Background: a rotorcraft's leg has a C-shaped metal spring near its top. Alone it would bounce the craft back into the air. This part bridges the C's open side and has to swallow the energy.

- The opening is 26 mm wide; landing closes it, and the rebound opens it again.
- Flat lands 14 mm wide lie on both sides, level with each other, out to 22.7 mm from the middle.
- Each land has an M3 thread 18.5 mm from the middle.
- There is free room outward from the lands.
- For each newton on the foot, the C gives way by about 0.14 mm there, and the leg's carbon tube, in line with it, by about 0.21 mm. Both spring back.
- It should start to work at about 30 N on the foot.
- A usual touchdown at 0.5 m/s brings 0.7 J to each leg.
- No oil or rubber: it waits at −90 °C.
- Six a year, and it must be easy to replace.

With fluids and rubber ruled out by the cold, yielding metal is the simplest absorber. Soft 1050 aluminium stays ductile at −90 °C and can bend back and forth, so it takes energy on the rebound too.

A flat strip would buckle at a load that is hard to predict. A vee folds at known places: its crown and its two feet. The strip is 2 mm thick and 14 wide, so each fold turns at about 100 MPa × 14 × 2² / 4 = 1.4 N m. Half a radian, shared among the folds, would take up 0.7 J; with the crown about 10 mm up, the gap would have to close by some 2.5 mm. The 30 N at which it starts is an estimate, to be tested.

A usual touchdown doesn't close the gap so far, because the C and the leg tube take load too. On a fixed foot the load peaks at about 66 N, 36 N above the vee's start. The tube then holds 0.21 × 66² / 2 = 460 mJ and the C 0.14 × 36² / 2 = 90 mJ, while the vee has taken 30 × 0.14 × 36 = 150 mJ, with the gap closed by 0.4 mm. So on a fixed foot the vee misses its task: it swallows about 0.15 J of the 0.7 J, the way back adds little, and the rest throws the craft up again. A stronger vee takes hardly more. So a second absorber in line with the leg is asked of the designer of ankle and foot: a foot that slides in at 40 N, twice the laden craft's weight on it, over 0.7 J / (40 − 20) N = 35 mm, with the lift cut at touchdown. A constant-force spring of steel strip gives 24 N of that and dry friction 16 N. The foot then pushes back with only 24 − 16 = 8 N, too little to raise the craft, but enough to slide out again in flight for the next landing. The friction is to be tested at −90 °C, and with the foot pushed sideways.

The foot slides upright, under the bend of the ankle, the rod between leg tube and foot; along the slanting leg it would bind. That takes 2 × 35 mm for the stroke, 16 for the guide and 9 for bend and sole, 95 mm in all, where there are 32. The ankle's upright end therefore grows downward by 63 mm, which leaves the load on C and tube as it is.

The vee suits such a foot unchanged. It starts above the 20 N of the standing craft and below the 40 N at which the foot slides, takes 30 × 0.14 × 10 = 42 mJ of a usual touchdown, and takes more in a harder one, once the foot has slid home. The leg as drawn still has a fixed foot, on which the craft would hop, so it needs the sliding foot before it flies.

Flanks at 60° and 2 mm inside radii keep the bends from cracking. The blank is laser-cut, 3.4 mm holes included; the feet are bent first, then the vee. Two screws change it.

The model, in build123d:

```python
"""Leg damper. A soft aluminium vee across the flexure, which yields on landing."""

from dataclasses import dataclass
from math import asin, atan2, cos, hypot, radians, sin
from build123d import *

STRIP_SCREWS = 18.5
STRIP_T, STRIP_W, STRIP_L, STRIP_BEND, STRIP_ANGLE, STRIP_FLAT = 2, 14, 45, 2, 60, 7  # it yields from about 30 N a foot
DOWN = (0, 0, -1)
COARSE = {2: 0.4, 2.5: 0.45, 3: 0.5, 4: 0.7, 5: 0.8, 6: 1}


def wrap(*circles, plane=Plane.XY):
    """The outline of a belt laid counter-clockwise round circles (x, y, r): a negative r is hollow, 0 a sharp corner."""
    runs = []
    for (x0, y0, r0), (x1, y1, r1) in zip(circles, circles[1:] + circles[:1]):
        way = atan2(y1 - y0, x1 - x0) + asin((r0 - r1) / hypot(x1 - x0, y1 - y0))
        runs.append(((x0 + r0 * sin(way), y0 - r0 * cos(way)), (x1 + r1 * sin(way), y1 - r1 * cos(way)), (cos(way), sin(way))))
    with BuildSketch(plane) as sketch:
        with BuildLine():
            for (start, end, way), following, circle in zip(runs, runs[1:] + runs[:1], circles[1:] + circles[:1]):
                Line(start, end)
                if circle[2]:
                    TangentArc(end, following[0], tangent=way)
        make_face()
    return sketch.sketch


def half_section(*corners, plane=Plane.XZ):
    """A round piece's half section, from corners (diameter, height) or (diameter, height, chamfer)."""
    spots, points = [Vector(c[0] / 2, c[1]) for c in corners], []
    for k, (corner, spot) in enumerate(zip(corners, spots)):
        neighbours = (spots[k - 1], spots[(k + 1) % len(spots)])
        points += [spot + (n - spot).normalized() * corner[2] for n in neighbours] if len(corner) > 2 else [spot]
    with BuildSketch(plane) as sketch:
        with BuildLine():
            Polyline(*points, close=True)
        make_face()
    return sketch.sketch


@dataclass
class Bore:
    """A drilled hole. tap: length of thread, d being its size; sink: diameter of a 90 degree countersink."""
    at: tuple
    along: tuple
    d: float
    depth: float
    tap: float = 0
    pitch: float = 0
    ream: bool = False
    sink: float = 0

    @property
    def drill(self):
        return round(self.d - (self.pitch or COARSE[self.d]) if self.tap else round(self.d * 20 - 2) / 20 if self.ream else self.d, 2)


def drill(holes):
    """Cuts holes, with their drills' points, into the part that is being built."""
    for hole in holes:
        mouth = [(hole.sink, 0), (hole.d, (hole.sink - hole.d) / 2)] if hole.sink else [(hole.d, 0)]
        thread = [(hole.d, hole.tap), (hole.drill, hole.tap)] if 0 < hole.tap < hole.depth else []
        end = hole.drill if thread else hole.d
        frame = Plane(origin=hole.at, z_dir=hole.along)
        section = half_section((0, 0), *mouth, *thread, (end, hole.depth), (0, hole.depth + 0.3 * end), plane=Plane(frame.origin, frame.x_dir, -frame.y_dir))
        revolve(section, Axis(hole.at, hole.along), mode=Mode.SUBTRACT)


STRIP_HALF_SPAN = (2 * STRIP_BEND + STRIP_T) * sin(radians(STRIP_ANGLE)) + STRIP_FLAT * cos(radians(STRIP_ANGLE))

foot = (-STRIP_HALF_SPAN, STRIP_BEND + STRIP_T)
crown = (0, foot[1] - (2 * STRIP_BEND + STRIP_T) * cos(radians(STRIP_ANGLE)) + STRIP_FLAT * sin(radians(STRIP_ANGLE)))
end = STRIP_L / 2
with BuildPart() as part:
    extrude(wrap((-end, 0, 0), (*foot, foot[1]), (*crown, -STRIP_BEND), (-foot[0], foot[1], foot[1]), (end, 0, 0), (end, STRIP_T, 0), (-foot[0], foot[1], -STRIP_BEND),
                 (*crown, foot[1]), (*foot, -STRIP_BEND), (-end, STRIP_T, 0), plane=Plane.XZ), STRIP_W / 2, both=True)
    drill([Bore((side * STRIP_SCREWS, 0, STRIP_T), DOWN, 3.4, STRIP_T + 1) for side in (1, -1)])

result = part.part
```
